A free-turning table roller runs on a fixed axle that must stay captive in it, so that the roller can be handled as one unit. From the axle's middle, two 6003 bearings (17 mm bore, 10 mm wide) have their outer faces at ±177 mm, and the axle is clamped at ±185.5 mm between steel bosses by M8 screws that reach 13.5 mm into it; the bosses are held by rail walls at ±204 mm. Each bearing carries 736 N in normal use and 1,226 N at worst, and should not be tilted by more than about 10 minutes in normal use. The bearings need a little end play, and 4,000 axles a year are wanted.

Tilt at the bearings sets the diameter. With 736 N acting 32 mm inside the wall, a 17 mm axle tilts its bearings by about 17 minutes and a 20 mm one by about 9. So it is 20 mm C45 bar, turned only at the ends. At 1,226 N the tilt is about 15 minutes, which costs some bearing life.

The journals are 16.98 mm and slide into the inner rings, which stand still. Circlip grooves outside the bearings keep the axle captive, with 0.5 mm of play at each end; the shoulders stand 1 mm clear inside.

At worst, the hollow journal beside the shoulder sees 39.5 Nm over 457 mm³, about 87 MPa, and a 0.4 mm radius eases the corner.

Each end is tapped M8 to 20 mm and drilled to 24 mm, so that the screw clamps before it runs out of thread.

CAD program (CadQuery, mm):

```python
"""Shaft. Captive in its roller; its tapped ends are clamped against the rails' bosses."""

from math import radians, tan
import cadquery as cq

ROLLER_L = 360
RIM_T = 1.5
BEARING_ID = 17
BEARING_W = 10
BEARING_DEPTH = 1.5
END_FLOAT, SHOULDER_GAP = 0.5, 1  # from each inner ring to its circlip and to the shaft's shoulder
SHAFT_D, SHAFT_L = 20, ROLLER_L + 11
JOURNAL_D = BEARING_ID - 0.02  # slides into the inner rings, which stand still
SHAFT_CHAMFER, SHOULDER_R, TAP_DRILL, TAP_DEPTH, DRILL_DEPTH = 0.3, 0.4, 6.8, 20, 24
CLIP_D = 16.2
GROOVE_W = 1.1
SCREW_D = 8
SHELL_L = ROLLER_L - 2 * RIM_T
BEARING_Y = SHELL_L / 2 - BEARING_DEPTH  # outer face
GROOVE_Y = BEARING_Y + END_FLOAT  # inner flank
SHOULDER_Y = BEARING_Y - BEARING_W - SHOULDER_GAP

point = TAP_DRILL / 2 / tan(radians(59))
end = cq.Workplane("XZ", origin=(0, 0, SHAFT_L / 2))
bore = (
    end.polyline([(0, 0), (0, -DRILL_DEPTH - point), (TAP_DRILL / 2, -DRILL_DEPTH), (TAP_DRILL / 2, -TAP_DEPTH),
                  (SCREW_D / 2, -TAP_DEPTH), (SCREW_D / 2, 0)])
    .close()
    .revolve(360, (0, 0), (0, 1))
)
groove = (
    cq.Workplane("XZ")
    .moveTo(CLIP_D / 2, GROOVE_Y)
    .rect(BEARING_ID, GROOVE_W, centered=False)
    .revolve(360, (0, 0), (0, 1))
)

shaft = (
    cq.Workplane("XY")
    .circle(SHAFT_D / 2)
    .extrude(SHOULDER_Y)
    .union(cq.Workplane("XY").circle(JOURNAL_D / 2).extrude(SHAFT_L / 2))
)
shaft = shaft.faces(">Z").edges().chamfer(SHAFT_CHAMFER)
shaft = (
    shaft.faces("|Z").faces(">Z[1]")  # the shoulder
    .edges(cq.selectors.RadiusNthSelector(0))
    .fillet(SHOULDER_R)
)
shaft = shaft.cut(bore).cut(groove)

result = shaft.mirror("XY", union=True)
```
